At the top of a gripper's tubular pole, this fitting joins the pole to a swinging link above and takes in the power. Datum: pole axis and top end; z up, mm.

- Pole: 10 outside, 8 bore, with holes for M3 screws at z −9, from +y and −y.
- Link: hangs the fitting by an M4 bolt along y at z 27.5. It is 8.2 thick in y and 9.2 wide in x, and must swing 35° each way, then stop.
- Load: 30 N, of which up to 17 N sideways: in x at the bolt, in y at the link's far pin, 15 higher.
- A lead with a plug 7 across the corners comes up the bore and leaves toward +x.
- A circuit board, 20 x 26, stands upright on the +x side, top edge at z −6. M2 holes at y ±6, z −28. Solder tails need 2 behind it.
- The incoming 2.6 mm power cable must be tied above the board, so that its plug feels no pull.
- Dry rooms; quantity 150 a year.

The pole needs a socket and the link a fork, so the fitting is a clevis, 16 x 19 mm in section. The socket is 32 mm deep to steady the pole against side pull; two M3 screws in inserts hold it.

The fork's gap is 9 mm, and its flanks open at 35° to form the link's stops. Below them a window lets the plug turn out sideways. The hole from the pole is 7.5 mm, slightly under the pole's bore, to keep the lead off the tube's end. The pole can sit 0.2 mm off centre in its 10.4 mm socket, and the tube's edge would then stand 0.1 mm into a 7.8 mm hole; 7.5 mm covers the edge and still passes the plug.

It is printed upright in PETG, solid, so the pull crosses the layers, where I allow 17 MPa. If one 5 mm ear took all the side load, 17 N × 39.5 mm would bend it to about 11 MPa at its foot. The bolt ties both ears together, so the real stress is lower.

The circuit board stands 2.5 mm off on two posts and a ledge. A slotted lug at z 18 takes the cable tie. The bolt's holes are drilled in line after printing.

CAD program (build123d, mm):

```python
"""Junction. A clevis on the pole's top, built about the pole's end."""

from math import cos, radians, sin
from build123d import *

M3_INSERT = 4.0
TAPPER_PILOT = 1.6
PLAY = 0.4
LEAD_IN = 0.5
PLATE_Y = (7, 11)
TIE_W = 2.5
TIE_T = 1
TIE_SPAN = 5
POLE_D = 10
POLE_WALL = 1
POLE_BOTTOM = 175.5
POLE_LENGTH = 470
PIVOT_Z = 688
POLE_TOP = POLE_BOTTOM + POLE_LENGTH
JUNCTION_X = 8
JUNCTION_Y = 9.5
SOCKET_DEPTH = 32
TOP_BOLT_DOWN = 9
FORK_GAP = 9
FORK_FLOOR = 3
BOLT_BORE = 4.2
LINE_TIE_Z = 18
INLET_T = 1.6
INLET_DOWN = 6
INLET_RISE = 2.5
INLET_HOLES = [(x, -22) for x in (-6, 6)]  # from the middle of its top edge
GIMBAL, GIMBAL_X, SWING = 15, 4.6, 35  # between its pins, half its width, degrees to its stops
NANO2 = (5.9, 4.5, 10.4, 17)
POST_D = 4.8


def polar(r, angle, centre=(0, 0)):
    return (centre[0] + r * cos(radians(angle)), centre[1] + r * sin(radians(angle)))


def across(y):
    """The x-z plane at y; it extrudes toward -y."""
    return Plane.XZ.offset(-y)


def facing(point, way):
    """The place of a fastener whose head looks that way."""
    return Plane(point, z_dir=way).location


RIGHT = (1, 0, 0)
FRONT = (0, -1, 0)
BACK = (0, 1, 0)
DOWN = (0, 0, -1)
UNDER = (Align.CENTER, Align.CENTER, Align.MAX)
BOLT_Z = PIVOT_Z - GIMBAL
POLE_BORE = POLE_D - 2 * POLE_WALL
INLET = Plane((JUNCTION_X + INLET_RISE, 0, -INLET_DOWN), x_dir=BACK, z_dir=RIGHT)  # from the pole's top
LINE_X = JUNCTION_X + INLET_RISE + INLET_T + NANO2[1] / 2

bolt = BOLT_Z - POLE_TOP
with BuildPart() as part:
    with BuildSketch(across(0)):
        with Locations((0, -SOCKET_DEPTH)):
            Rectangle(2 * JUNCTION_X, bolt + SOCKET_DEPTH, align=(Align.CENTER, Align.MIN))
        with Locations((0, bolt)):
            Circle(JUNCTION_X)
    extrude(amount=JUNCTION_Y, both=True)
    chamfer(part.edges().group_by(Axis.Y)[0] + part.edges().group_by(Axis.Y)[-1], 1)
    with BuildSketch(across(0)):  # the fork's flanks stop the gimbal link; below them the window for the lead and its plug
        flank = polar(GIMBAL_X, -SWING, (0, bolt))
        Polygon((0, bolt), flank, polar(15, 90 - SWING, flank), (0, bolt + 15), align=None)
        mirror(about=Plane.YZ)
        with Locations((0, FORK_FLOOR)):
            Rectangle(2 * (GIMBAL_X + PLAY), bolt, align=(Align.CENTER, Align.MIN))
            Rectangle(20, bolt - FORK_FLOOR - 5, align=(Align.CENTER, Align.MIN))
    extrude(amount=FORK_GAP / 2, both=True, mode=Mode.SUBTRACT)
    with Locations(facing((0, 0, -SOCKET_DEPTH), DOWN)):
        CounterSinkHole((POLE_D + PLAY) / 2, (POLE_D + PLAY) / 2 + LEAD_IN, SOCKET_DEPTH)
    with Locations((0, 0, FORK_FLOOR)):  # narrower than the pole's bore, to keep the lead off its end even when the pole sits off centre
        CounterSinkHole(POLE_BORE / 2 - 0.25, POLE_BORE / 2 + 0.3, 2 * FORK_FLOOR)
    with Locations(facing((0, 0, -TOP_BOLT_DOWN), FRONT)):
        Hole(M3_INSERT / 2)
    with Locations(*[INLET * Pos(x, y) for x, y in INLET_HOLES]):  # the inlet board stands on two posts and a ledge
        Cylinder(POST_D / 2, INLET_RISE, align=UNDER)
        Cylinder(TAPPER_PILOT / 2, 6, align=UNDER, mode=Mode.SUBTRACT)
    with Locations(INLET):
        Box(2 * JUNCTION_Y - 2, 1.6, INLET_RISE, align=(Align.CENTER, Align.MAX, Align.MAX))
    with BuildSketch(across(JUNCTION_Y)):  # lug to which the powered line's tail is tied
        edge = LINE_X + (TIE_SPAN - TIE_T) / 2
        with Locations((0, LINE_TIE_Z)):
            Polygon((JUNCTION_X - 2, -9), (edge, -3), (edge, 4), (JUNCTION_X - 2, 4), align=None)
        with Locations((LINE_X - TIE_SPAN / 2, LINE_TIE_Z)):
            Rectangle(TIE_T + 0.6, TIE_W + 0.5, mode=Mode.SUBTRACT)
    extrude(amount=PLATE_Y[1] - PLATE_Y[0])
    with Locations(facing((0, 0, bolt), FRONT)):
        Hole(BOLT_BORE / 2)

result = part.part
```
